Cover for the power connection on a servo motor's side. Datum: the flat it stands on, midway between two M2 threads at X ±6.4; Y points to the shaft end.

- Cable: 6.2 mm, leaving toward +Y with its axis 6.4 above the flat. An arched rubber bush, 2.4 long and 5 in radius, seals it; a nose 3.9 in radius and 1.4 long stands on its front. Behind the bush is a crimped ferrule, 7 square and 1.8 long, which must take pull and twist.
- Seal: 1.0 mm rubber under the rim, to be held at 0.8. The flat belongs to the rear bracket up to Y 2.8, and to the stator beyond. The stator's edges round off from X ±9.5 and lie 0.6 lower at X ±11.2; lips on the rubber follow them.
- Screws: M2 pan heads with bonded sealing washers, 4.4 across, because their holes lead into the sealed room.
- Inside: a three-way plug at X 0, Y -6, and an earth screw 6.5 to one side at Y -7.2.
- Behind: another cover at Y -11.7. Its 6.2 mm cable climbs forward over this one at 55 degrees; its underside is 12.8 above the flat at Y -9.5.
- Limits: 24.4 wide, 16 above the flat.
- 320 V link; splash water.
- 50,000 a year, from a mould without side slides.

Without slides, everything inside must open toward the rim. The cable's way out is therefore an arched doorway that reaches down to the rim, and the bush fills it. A rib 1.1 thick stands behind the bush, and two cheeks, 7.2 apart, hold the ferrule's flats with 0.2 mm of play.

The box is 22.4 wide, 22.3 long and 12 high above the seal, with 1.4 mm walls and 2 degrees of draft. Its back rises only 5 mm, then slopes at 41 degrees. A square back would run into the other cable, which is only 9.5 mm behind the datum at the height of the roof.

Tubes round the two screws reach through the seal to the flat. They hold the rubber at 0.8 and take the screws' force, so the roof doesn't bow. The screw seats lie low, in recesses open to the sides.

PBT-GF30 in its V0 grade is chosen because the cover encloses live terminals.

CAD program (FreeCAD, mm):

```python
"""Lead cover. Z points away from the flat; the origin lies on the squeezed seal, 0.8 above the flat."""

import FreeCAD as App
import Part
from FreeCAD import Vector
from math import cos, radians, sin, tan

GASKET_GAP = 0.8
FLANGE = 38
M2_CLEAR = 2.3
MOULD_DRAFT = 0.6
COVER_HOLE_DRAFT = 0.55
CABLE_HOLE = 6.4
FERRULE_W = 7
FERRULE_L = 1.8
FERRULE_PLAY = 0.2
LEAD_REAR, LEAD_FRONT, LEAD_H, LEAD_WALL, LEAD_EDGE = 11.2, 11.1, 12, 1.4, 0.8
LEAD_HALF, LEAD_TOP_HALF, LEAD_SKIRT, LEAD_DRAFT = 11.2, 9, 2.7, 2
LEAD_BACK_H, LEAD_SLOPE = 5, 41
LEAD_SCREW_X, LEAD_SEAT, LEAD_RECESS_W, LEAD_TUBE_D = 6.4, 4.7, 4.8, 4.2
LEAD_CABLE_H, LEAD_SLOT_R = 5.6, 3.9
LEAD_BUSH_L = 2.4
LEAD_RIB_T = 1.1
UP = Vector(0, 0, 1)


def polar(radius, angle):
    return radius * cos(radians(angle)), radius * sin(radians(angle))


def slope(angle):
    return tan(radians(angle))


def both_sides(points):
    """A symmetric outline from its right half."""
    return points + [(-x, y) for x, y in reversed(points) if x]


def profile(points):
    return Part.Face(Part.makePolygon(points + points[:1]))


def notch(width, reach, angle, rotation=0):
    """A round-ended notch that opens along its rotation, whose sides lean out by angle as they rise."""
    low, high = width / 2, width / 2 + LEAD_H * slope(angle)
    end = Part.makeCone(low, high, LEAD_H, Vector(0, 0, 0), UP, 180)
    end.rotate(Vector(0, 0, 0), UP, 90)
    section = [Vector(0, -low, 0), Vector(0, low, 0), Vector(0, high, LEAD_H), Vector(0, -high, LEAD_H)]
    solid = end.fuse(profile(section).extrude(Vector(reach, 0, 0))).removeSplitter()
    solid.rotate(Vector(0, 0, 0), UP, rotation)
    return solid


def arch(radius, height, y, length):
    """A doorway round the power cable, whose sides lean for draft."""
    x, rise = polar(radius, LEAD_DRAFT)
    foot = x + (height + rise) * slope(LEAD_DRAFT)
    left, right = Vector(-x, y, height + rise), Vector(x, y, height + rise)
    legs = Part.makePolygon([left, Vector(-foot, y, 0), Vector(foot, y, 0), right])
    crown = Part.Arc(right, Vector(0, y, height + radius), left).toShape()
    return Part.Face(Part.Wire(legs.Edges + [crown])).extrude(Vector(0, length, 0))


def lead_block(inset=0):
    """The lead cover's outside, or with an inset its room."""
    lean, top = slope(LEAD_DRAFT), LEAD_H - inset
    knee = LEAD_BACK_H - inset * slope((90 - LEAD_SLOPE) / 2)
    rear = inset - LEAD_REAR + knee * lean
    side = [(inset - LEAD_REAR, 0), (LEAD_FRONT - inset, 0), (LEAD_FRONT - inset - top * lean, top), (rear + (top - knee) / slope(LEAD_SLOPE), top), (rear, knee)]
    shoulder = LEAD_HALF - inset - LEAD_SKIRT * lean
    flank = (LEAD_HALF - LEAD_TOP_HALF) / (LEAD_H - LEAD_SKIRT)
    section = both_sides([(LEAD_HALF - inset, 0), (shoulder, LEAD_SKIRT), (shoulder - (top - LEAD_SKIRT) * flank, top)])
    along = profile([Vector(-FLANGE / 2, y, z) for y, z in side]).extrude(Vector(FLANGE, 0, 0))
    across = profile([Vector(x, -FLANGE / 2, z) for x, z in section]).extrude(Vector(0, FLANGE, 0))
    block = along.common(across).removeSplitter()
    edges = [e for e in block.Edges if e.CenterOfMass.z > 0.01 and abs(e.CenterOfMass.z - LEAD_SKIRT) > 0.01]
    return block.makeFillet(LEAD_EDGE if not inset else 0.5, edges)


BUSH_FRONT = LEAD_FRONT - LEAD_WALL - LEAD_H * slope(LEAD_DRAFT)

sides = ((LEAD_SCREW_X, 0), (-LEAD_SCREW_X, 180))
floor = LEAD_SEAT - LEAD_WALL

room = lead_block(LEAD_WALL)
for x, way in sides:
    room = room.cut(notch(LEAD_RECESS_W + 2 * LEAD_RIB_T, LEAD_HALF, MOULD_DRAFT, way).translated(Vector(x, 0, floor)))
# The rib behind the bush
back, lean = BUSH_FRONT - LEAD_BUSH_L, LEAD_H * slope(MOULD_DRAFT)
rib = [(back - LEAD_RIB_T + lean, 0), (back - lean, 0), (back, LEAD_H), (back - LEAD_RIB_T, LEAD_H)]
room = room.cut(profile([Vector(-LEAD_HALF, y, z) for y, z in rib]).extrude(Vector(2 * LEAD_HALF, 0, 0)))
room = room.fuse(arch(CABLE_HOLE / 2, LEAD_CABLE_H, back + 1, -LEAD_RIB_T - 2)).removeSplitter()
# Two cheeks take the ferrule's flats and its end
flat, wall, stop = (FERRULE_W + FERRULE_PLAY) / 2, LEAD_SCREW_X - LEAD_RECESS_W / 2 - LEAD_RIB_T, back - LEAD_RIB_T - FERRULE_L - FERRULE_PLAY


def cheek_outline(side, z, inset=0):
    x1, x2, x3 = wall + inset, flat + inset, flat + LEAD_RIB_T - inset
    y1, y2, y3 = stop - LEAD_RIB_T + inset, stop - inset, back - 0.5 - inset
    cheek = [(x1, y1), (x3, y1), (x3, y3), (x2, y3), (x2, y2), (x1, y2)]
    return Part.makePolygon([Vector(side * x, y, z) for x, y in cheek + cheek[:1]])


for side in (1, -1):
    tip = cheek_outline(side, floor, (LEAD_H - floor) * slope(COVER_HOLE_DRAFT))
    room = room.cut(Part.makeLoft([tip, cheek_outline(side, LEAD_H)], True, True))
room = room.removeSplitter()

part = lead_block().cut(room)
part = part.cut(arch(LEAD_SLOT_R, LEAD_CABLE_H, BUSH_FRONT - 0.5, 2 * LEAD_WALL))
for x, way in sides:
    part = part.cut(notch(LEAD_RECESS_W, LEAD_HALF, 1, way).translated(Vector(x, 0, LEAD_SEAT)))
part = part.removeSplitter()
# Tubes under the screws stand on the bracket and limit the gasket's squeeze
for x, _ in sides:
    foot = Vector(x, 0, -GASKET_GAP)
    tube = Part.makeCone(LEAD_TUBE_D / 2, LEAD_TUBE_D / 2 + (floor + GASKET_GAP) * slope(1), floor + GASKET_GAP, foot)
    hole = Part.makeCone(M2_CLEAR / 2 + (LEAD_SEAT + GASKET_GAP) * slope(MOULD_DRAFT), M2_CLEAR / 2, LEAD_SEAT + GASKET_GAP, foot)
    part = part.fuse(tube).removeSplitter().cut(hole)

result = part.removeSplitter()
Part.show(result)
```
